- Job: close a hobby servo's gear room, hold its shafts' upper ends and mount it in its bay.
- Datum: centre of the servo's base, z up.
- Shell below: rim 40.7 x 20.2 at z = 26.4, with a lip 0.7 high, 0.9 in from the outside; locating sockets 1.67 wide, 3.5 deep, at (±15.2, 8.4); 2 mm screws at (±17.8, ±7.5), tips at z = 31.7.
- Bay: mounting face z = 28.4; four 4.4 mm holes on 49 x 10, slotted 2.3 outward.
- Bearing 10 x 2.5 at x = -9.9, underside z = 37.25, 68 N; 6 mm shaft; horn above z = 41.1.
- Pins 1.5 mm: x = 1.2, top z = 38.1, gear face 35.4 in a dish 9.6 wide, 80 N; x = 10.35, top 38.4, gear face 36.9.
- Output wheel 17 wide, top z = 32.8. Its tab, 2.4 wide, reaches radius 7.1 and z = 35.4, and must stop 90° either side of -x under 105 N.
- Label 10.7 x 16 at x = 7.6.
- 100,000 a year; -10 to 60 °C.

The bearing's load leaves at the bay, so bearing seat and flanges belong to one stiff piece: PA6-GF30, moulded, with 1.35 mm walls and 2.6 mm flanges.

The bearing slips into a 10.02 mm pocket that reaches up into the boss on the roof, with 0.2 mm of end play. Two bosses hang from the roof; their 1.55 mm sockets take the pins, and their faces limit the gears' float.

Two 1.6 mm dowels keep their full diameter for 2.6 mm. The longer pin enters by 2.55 mm, so the dowels align the shells before any pin or bearing finds its seat.

The room is 17.5 mm wide inside, too tight for a 17 mm wheel with 0.3 mm a side, so the walls are scalloped round it. Two ribs, 2.2 mm wide at their free ends, meet the tab's flank at 90°. The screws form their threads over about 5 mm of drafted pilots, which narrow there from 1.7 to 1.6 mm and end at 1.55 mm. A shallow recess protects the label's edge.

CAD program (CadQuery, mm):

```python
"""Top case."""

import math
import cadquery as cq

CASE_L, CASE_W, ROOF = 40.7, 20.2, 39.4
CORNER_R = 0.7
TOP_SEAM = 26.4
SEAM_BREAK = 0.15
DRAFT, FINE_DRAFT = 1.0, 0.5
WALL = 1.35
LEAD_IN, BORE_LEAD_IN = 0.3, 0.2  # chamfers at seats and at pin bores
FIT, PLAY = 0.05, 0.1  # gap at a thrust face as drawn; room a side at lips and pockets
SNUG = 0.02  # play of the bearing's slip fit, on the diameter
FLOOR_R = 0.3  # where walls meet floors
FLANGE_L, FLANGE_Z, FLANGE_T = 54.5, 28.4, 2.6
FLANGE_ROOT_W, FLANGE_TIP_W, FLANGE_R = 20.0, 19.2, 0.8
MOUNT_X, MOUNT_Y, MOUNT_D, MOUNT_SLOT = 49, 10, 4.4, 2.3
FLANGE_RIB_END, FLANGE_RIB_W, FLANGE_RIB_H, FLANGE_RIB_R = 23.9, 1.5, 0.7, 0.2
SHOULDER_Z = 38.9
SHOULDER = [(-CASE_L / 2, 36.3), (-16.3, SHOULDER_Z), (2.9, SHOULDER_Z), (CASE_L / 2, 35.0)]
SHOULDER_R, ROOF_BLEND_R, ROOF_EDGE_R = 0.3, 2.5, 0.2
ROOF_W, ROOF_FRONT, ROOF_FRONT_LEAN, ROOF_DRAFT = 17.7, -18.35, 16, 3
ARCH = [(14.2, ROOF), (16.2, 37.8), (18.1, 35.0)]  # the roof's far end, on the centre line
ARCH_PLAN_R = 55
GROOVE_X, GROOVE_SWING, GROOVE_WAVE, GROOVE_W = 0.55, 1.25, 7.8, 1.1
LABEL_X, LABEL_L, LABEL_W, LABEL_R, LABEL_T, LABEL_GAP = 7.6, 10.7, 16.0, 0.7, 0.15, 0.15
BOSS_FOOT_D, BOSS_CONE_D, BOSS_DISC_D, BOSS_BLEND_R = 14.4, 11.0, 9.9, 1.5
BOSS_CONE_Z, BOSS_CONE_R, BOSS_Z, BOSS_BORE = 40.65, 0.8, 41.0, 6.3
SCREW_X = 17.8
SCREW_Y = 7.5
SCREW_PILOT = 1.55
THREAD_POST_R = 2.0
SCREW_PILOT_TOP = {-SCREW_X: 36.0, SCREW_X: 33.8}  # cored to a wall under the shoulders
LIP_H = 0.7
LAP_T = 0.8
LIP_END_GAP = 0.6
DOWEL_X = 15.2
DOWEL_Y = 8.4
DOWEL_D = 1.6
DOWEL_L = 3.2
DOWEL_BOSS_R = 1.65
DOWELS = [(-DOWEL_X, DOWEL_Y), (DOWEL_X, DOWEL_Y)]
CENTRES = [9.15, 9.15, 9.15, 11.1]
TIP_D = [(3.5, 15.92), (4.12, 15.36), (5.2, 14.82), (7.3, 17.0)]  # pinion, wheel: each mesh has a contact ratio of 1.3 or more
OUT_X = -9.9
MID_X = OUT_X + CENTRES[3]
MOTOR_X = MID_X + CENTRES[0]  # the outer pin stands in line with the motor
WHEEL_Z = [23.0, 24.6, 33.4, 27.4]  # undersides of the four wheels
WHEEL_B = [1.0, 2.2, 3.5, 5.4]  # their face widths, which leave 0.6 between gears that overlap
WHEEL_TOP = [z + b for z, b in zip(WHEEL_Z, WHEEL_B)]
CEILING, TIP_ROOM = ROOF - WALL, 0.3
END_PLAY, PIN_END_PLAY = 0.25, 0.2  # of the gears on each pin; over the pin's top
PIN_D = 1.5
SOCKET_PLAY = 0.05
PIN_SOCKET = PIN_D + SOCKET_PLAY
MID_PIN_Z, MID_PIN_L, OUTER_PIN_Z, OUTER_PIN_L = 21.3, 16.8, 26.6, 11.8
PIN_BOSS_D, MID_BOSS_D = 3.1, 3.8
GEAR3_WEB = 2.0
MID_SOCKET_Z, OUTER_SOCKET_Z = WHEEL_Z[2] + GEAR3_WEB + END_PLAY - 2 * FIT, WHEEL_TOP[2] + END_PLAY - FIT  # the roof's thrust faces
BEARING_D = 10
BEARING_B = 2.5
BEARING_HUB_D = 12
TOP_BEARING_Z = 37.25
OUTPUT_PLAY = 0.2
RELIEF_D = 8.2
RELIEF_H = 0.3
TAB_W = 2.4
STOP_W = 2.2
STOP_Y = 5.1
STOP_GAP = 0.4
SCREWS = [(sx * SCREW_X, sy * SCREW_Y) for sx in (-1, 1) for sy in (-1, 1)]


def lean(height, angle):
    return height * math.tan(math.radians(angle))


def level(z, x=0.0):
    return cq.Workplane("XY", origin=(x, 0, z))


def hanging(z):
    """A level that faces down, for what is extruded downward."""
    return cq.Workplane(cq.Plane(origin=(0, 0, z), xDir=(1, 0, 0), normal=(0, 0, -1)))


def turned(points, x=0.0, y=0.0):
    """A solid of revolution about the upright through x, y; points are (radius, z)."""
    return cq.Workplane("XZ", origin=(x, y, 0)).polyline(points).close().revolve(360, (0, 0, 0), (0, 1, 0))


def peg(d, root, tip, x=0.0, y=0.0, slope=FINE_DRAFT):
    """A drafted boss or core pin, d across at its tip."""
    return turned([(0, root), (d / 2 + lean(abs(tip - root), slope), root), (d / 2, tip), (0, tip)], x, y)


def socket(d, mouth, floor, x=0.0, y=0.0, lead_in=LEAD_IN, slope=0.0):
    """The room of a seat with a chamfered mouth, d across at its floor."""
    inward, r = math.copysign(lead_in, floor - mouth), d / 2 + lean(abs(floor - mouth), slope)
    return turned([(0, mouth), (r + lead_in * 0.6, mouth), (r, mouth + inward), (d / 2, floor), (0, floor)], x, y)


def rounded(length, width, radius):
    return cq.Sketch().rect(length, width).vertices().fillet(radius)


def room_plan(z, shrink=0.0):
    """The inside of the shell, between its walls, its four screw posts and the dowels' bosses."""
    half_l, half_w = CASE_L / 2 - WALL - shrink, CASE_W / 2 - WALL - shrink
    post_r, dowel_r, r = THREAD_POST_R + shrink, DOWEL_D / 2 + PLAY + shrink, FLOOR_R - shrink
    post_x, post_y = SCREW_X - post_r, SCREW_Y - post_r
    dowel_x, dowel_y = DOWEL_X - dowel_r, DOWEL_Y - dowel_r
    meet = 180 + math.degrees(math.asin((SCREW_Y - dowel_y) / post_r))  # where post and dowel boss meet

    # corners as centre, radius, first and last angle, counterclockwise round the room
    right = [
        (post_x - r, r - half_w, r, -90, 0),
        (SCREW_X, -SCREW_Y, post_r, 180, 90),
        (half_l - r, r - post_y, r, -90, 0),
        (half_l - r, post_y - r, r, 0, 90),
        (SCREW_X, SCREW_Y, post_r, 270, meet),
        (DOWEL_X, DOWEL_Y, dowel_r, 270, 180),
        (dowel_x - r, half_w - r, r, 0, 90),
    ]
    left = [(-x, y, radius, 180 - last, 180 - first) for x, y, radius, first, last in reversed(right)]

    plan = level(z)
    for i, (x, y, radius, first, last) in enumerate(right + left):
        start, middle, end = [
            (x + radius * math.cos(math.radians(a)), y + radius * math.sin(math.radians(a)))
            for a in (first, (first + last) / 2, last)
        ]
        plan = plan.lineTo(*start) if i else plan.moveTo(*start)
        plan = plan.threePointArc(middle, end)
    return plan.close().val()


def roof_form(depth=0.0):
    """All that lies under the shoulders and the raised roof, or so far inside them."""
    foot = 30
    top = ROOF - depth
    foot_y = ROOF_W / 2 + lean(ROOF - foot, ROOF_DRAFT) - depth
    top_y = foot_y - lean(top - foot, ROOF_DRAFT)
    raised = (
        cq.Workplane("YZ")
        .polyline([(-foot_y, foot), (foot_y, foot), (top_y, top), (-top_y, top)])
        .close()
        .extrude(CASE_L, both=True)
        .edges("|X and >Z")
        .fillet(FLOOR_R if depth else ROOF_EDGE_R)
    )
    front = ROOF_FRONT + depth
    raised = raised.cut(
        cq.Workplane("XZ")
        .polyline([(front, ROOF), (-CASE_L, ROOF), (-CASE_L, foot), (front - lean(ROOF - foot, ROOF_FRONT_LEAN), foot)])
        .close()
        .extrude(CASE_W, both=True)
    )
    arch = [(x - 0.6 * depth, z - 0.8 * depth) for x, z in ARCH]
    axis_x = ARCH[0][0] - ARCH_PLAN_R
    raised = raised.cut(
        cq.Workplane("XZ")
        .moveTo(*arch[0])
        .threePointArc(arch[1], arch[2])
        .lineTo(arch[2][0], foot)
        .lineTo(2 * CASE_L, foot)
        .lineTo(2 * CASE_L, ROOF + 1)
        .lineTo(arch[0][0] - 2, ROOF + 1)
        .close()
        .revolve(360, (axis_x, 0, 0), (axis_x, 1, 0))
    )
    (x0, z0), (x1, z1), (x2, z2), (x3, z3) = SHOULDER
    ridge = [(2 * x3 - x2, 2 * z3 - z2), (x2, z2), (x1, z1), (2 * x0 - x1, 2 * z0 - z1)]
    return (
        cq.Workplane("XZ")
        .polyline([(ridge[-1][0], 0), (ridge[0][0], 0)] + [(x, z - depth) for x, z in ridge])
        .close()
        .extrude(CASE_W, both=True)
        .union(raised)
    )


def groove():
    """The wavy groove between the boss and the label: two waves, straight at both ends."""
    rows = [k * GROOVE_WAVE / 8 for k in range(-8, 9)]
    wave = [GROOVE_X - GROOVE_SWING * math.sin(math.pi * y / GROOVE_WAVE) ** 2 for y in rows]
    along = cq.Vector(0, 1, 0)
    near, far = [
        cq.Edge.makeSpline([cq.Vector(x + side, y, SHOULDER_Z) for x, y in zip(wave, rows)], tangents=[along, along])
        for side in (-GROOVE_W / 2, GROOVE_W / 2)
    ]
    near_x, far_x = GROOVE_X - GROOVE_W / 2, GROOVE_X + GROOVE_W / 2
    back, front = [
        cq.Wire.makePolygon(
            [
                cq.Vector(x, y, SHOULDER_Z)
                for x, y in (
                    (near_x, end * GROOVE_WAVE),
                    (near_x, end * CASE_W),
                    (far_x, end * CASE_W),
                    (far_x, end * GROOVE_WAVE),
                )
            ]
        ).Edges()
        for end in (1, -1)
    ]
    outline = cq.Wire.assembleEdges([far] + back[::-1] + [near] + front)
    return cq.Workplane(obj=cq.Solid.extrudeLinear(outline, [], cq.Vector(0, 0, ROOF - SHOULDER_Z)))


room = cq.Workplane(
    obj=cq.Solid.makeLoft([room_plan(TOP_SEAM), room_plan(ROOF, lean(ROOF - TOP_SEAM, FINE_DRAFT))], True)
).intersect(roof_form(WALL))

case_plan = rounded(CASE_L, CASE_W, CORNER_R)
case = level(TOP_SEAM).placeSketch(case_plan).extrude(FLANGE_Z - TOP_SEAM).faces("<Z").edges().chamfer(SEAM_BREAK)
case = case.union(level(FLANGE_Z).placeSketch(case_plan).extrude(ROOF - FLANGE_Z + 1, taper=DRAFT))
case = case.intersect(roof_form())
case = (
    case.edges()
    .filter(lambda e: e.Center().z > SHOULDER[3][1] - 0.1 and abs(e.Center().y) > ROOF_W / 2 + 0.9 and e.Length() > 3)
    .fillet(SHOULDER_R)
)
case = (
    case.edges("|Y")
    .filter(lambda e: SHOULDER[0][0] + 0.5 < e.Center().x < ROOF_FRONT - 0.3 and e.Length() > ROOF_W - 1)
    .fillet(ROOF_BLEND_R)
)

# flanges, with slotted holes and a rib each
root = CASE_L / 2 - CORNER_R
half = [(root, -FLANGE_ROOT_W / 2), (FLANGE_L / 2, -FLANGE_TIP_W / 2), (FLANGE_L / 2, FLANGE_TIP_W / 2), (root, FLANGE_ROOT_W / 2)]
flanges = cq.Sketch().polygon(half + [(-x, -y) for x, y in half] + half[:1]).vertices("<X or >X").fillet(FLANGE_R)
case = case.union(level(FLANGE_Z).placeSketch(flanges).extrude(FLANGE_T, taper=DRAFT))
case = case.union(
    level(FLANGE_Z + FLANGE_T).placeSketch(rounded(2 * FLANGE_RIB_END, FLANGE_RIB_W, 0.35)).extrude(FLANGE_RIB_H, taper=5)
)
case = (
    case.edges()
    .filter(lambda e: abs(e.Center().z - (FLANGE_Z + FLANGE_T + FLANGE_RIB_H)) < 0.01 and abs(e.Center().x) > CASE_L / 2 + 0.5)
    .fillet(FLANGE_RIB_R)
)
case = case.cut(level(FLANGE_Z).rarray(MOUNT_X, MOUNT_Y, 2, 2).circle(MOUNT_D / 2).extrude(FLANGE_T))
case = case.cut(level(FLANGE_Z).rarray(FLANGE_L, MOUNT_Y, 2, 2).rect(FLANGE_L - MOUNT_X, MOUNT_SLOT).extrude(FLANGE_T))

# output boss, groove and label recess
case = case.union(
    turned([(0, ROOF), (BOSS_FOOT_D / 2, ROOF), (BOSS_CONE_D / 2, BOSS_CONE_Z), (BOSS_DISC_D / 2, BOSS_CONE_Z), (BOSS_DISC_D / 2, BOSS_Z), (0, BOSS_Z)], OUT_X)
)
case = case.edges("%CIRCLE").filter(lambda e: abs(e.radius() - BOSS_FOOT_D / 2) < 0.01).fillet(BOSS_BLEND_R)
case = case.edges("%CIRCLE").filter(lambda e: abs(e.radius() - BOSS_CONE_D / 2) < 0.01).fillet(BOSS_CONE_R)
case = case.cut(groove())
case = case.cut(
    level(ROOF - LABEL_T, LABEL_X)
    .placeSketch(rounded(LABEL_L + 2 * LABEL_GAP, LABEL_W + 2 * LABEL_GAP, LABEL_R + LABEL_GAP))
    .extrude(LABEL_T)
)

# gear room, with its walls scalloped round the output wheel; half lap, screw holes and dowels
stop_z = WHEEL_TOP[3] + STOP_GAP
case = case.cut(room)
case = case.cut(peg(TIP_D[3][1] + 2 * TIP_ROOM, TOP_SEAM, stop_z, OUT_X))
# the half lap of the upper seam: a strip along each wall, between the posts
lap_l = 2 * (DOWEL_X - DOWEL_BOSS_R - LIP_END_GAP + PLAY)
lap_w = 2 * (SCREW_Y - THREAD_POST_R - LIP_END_GAP + PLAY)
case = case.cut(level(TOP_SEAM).rect(lap_l, CASE_W - 2 * LAP_T).extrude(LIP_H + 2 * PLAY))
case = case.cut(level(TOP_SEAM).rect(CASE_L - 2 * LAP_T, lap_w).extrude(LIP_H + 2 * PLAY))
for x, y in SCREWS:
    case = case.cut(socket(SCREW_PILOT, TOP_SEAM, SCREW_PILOT_TOP[x], x, y, slope=FINE_DRAFT))
r, tip = DOWEL_D / 2, TOP_SEAM - DOWEL_L
for x, y in DOWELS:
    case = case.union(turned([(0, TOP_SEAM), (r, TOP_SEAM), (r, tip + 2 * LEAD_IN), (r - LEAD_IN, tip), (0, tip)], x, y))

# stop ribs that the output gear's tab meets
stop_h = SHOULDER_Z - 0.5 - stop_z
root_w = STOP_W + 2 * lean(stop_h, FINE_DRAFT)
reach = CASE_W / 2 - WALL + 0.3
case = case.union(
    hanging(SHOULDER_Z - 0.5)
    .pushPoints([(OUT_X + TAB_W / 2 + STOP_W / 2, side * (STOP_Y + reach) / 2) for side in (-1, 1)])
    .rect(root_w, reach - STOP_Y)
    .extrude(stop_h, taper=FINE_DRAFT)
)

# bearing seat and pin sockets
seat_top = TOP_BEARING_Z + BEARING_B + OUTPUT_PLAY
case = case.union(peg(BEARING_HUB_D, CEILING, TOP_BEARING_Z, OUT_X, slope=DRAFT))
case = case.cut(socket(BEARING_D + SNUG, TOP_BEARING_Z, seat_top, OUT_X))
case = case.cut(level(seat_top, OUT_X).circle(RELIEF_D / 2).extrude(RELIEF_H / 2))
case = case.cut(level(seat_top, OUT_X).circle(BOSS_BORE / 2).extrude(BOSS_Z - seat_top))
for x, d, mouth, pin_top in ((MID_X, MID_BOSS_D, MID_SOCKET_Z, MID_PIN_Z + MID_PIN_L), (MOTOR_X, PIN_BOSS_D, OUTER_SOCKET_Z, OUTER_PIN_Z + OUTER_PIN_L)):
    case = case.union(peg(d, CEILING, mouth, x, slope=DRAFT))
    case = case.cut(socket(PIN_SOCKET, mouth, pin_top + PIN_END_PLAY, x, lead_in=BORE_LEAD_IN))

result = case
```
